On a spraying drone each arm is a 35 mm tube held at two places between two frame plates; this part is the lower half of each holder. Measured from the tube's axis, the lower plate's top face lies 24.25 mm down and the upper half ends 0.25 mm above the axis. Both that half and the plate have 5.5 mm holes 22.5 mm to either side; M5 screws reach 9 mm below the axis from above and up to 10 mm up from the plate. In every second holder a 3 mm dowel must stand under the tube and enter its wall. At peak lift the outer holder's upper half is pulled up with 2.6 kN, and the inner lower half is pressed down with 2.45 kN. It meets spray chemicals; 3,600 are needed a year.

The part is a saddle that two pairs of screws pull on from opposite ends. I mill it from 6061 bar: a block 55 x 24 x 15 mm with half the 35 mm bore in it. It stops 0.25 mm short of the axis, so the two halves leave a 0.5 mm gap and pinch the tube.

One M5 thread runs right through at each side and takes both screws, which stay about 5 mm apart inside it. Each upper screw carries 1.3 kN on almost 9 mm of thread, roughly 10 MPa in shear. The wall between thread and bore is 2.5 mm at its thinnest.

Under the bore 6.75 mm of metal is left. A 2.98 mm reamed hole there holds the dowel by its press fit. Every piece gets that hole, though only half get a dowel, so there is one part to make and stock. Pressed down, the tube bears on 35 x 15 mm, under 5 MPa. Anodising protects it.

The part in CadQuery (millimetres):

```python
"""Root clamp. The lower half, drawn upside down: the origin lies on the tube's axis, and +z points down to the lower plate.
Its threaded holes take the upper half's screws from one end and the lower plate's from the other."""

import cadquery as cq

TUBE_D = 35
CLAMP_GAP = 0.5
CLAMP_BAR = 24
CLAMP_W = 55
CLAMP_T = 15
CLAMP_BOLT_Y = 22.5
CLAMP_H = CLAMP_BAR + CLAMP_GAP / 2
ROOT_PIN_HOLE = 2.98


def clamp_half():
    tube = cq.Workplane("YZ").circle(TUBE_D / 2).extrude(CLAMP_T, both=True)
    return (
        cq.Workplane("XY", origin=(0, 0, CLAMP_GAP / 2))
        .box(CLAMP_T, CLAMP_W, CLAMP_BAR, centered=(True, True, False))
        .cut(tube)
    )


bolt_holes = (
    cq.Workplane("XY")
    .pushPoints([(0, -CLAMP_BOLT_Y), (0, CLAMP_BOLT_Y)])
    .circle(5 / 2)  # M5
    .extrude(2 * CLAMP_H, both=True)
)
pin_hole = cq.Workplane("XY").circle(ROOT_PIN_HOLE / 2).extrude(2 * CLAMP_H, both=True)

result = clamp_half().cut(bolt_holes).cut(pin_hole)
```
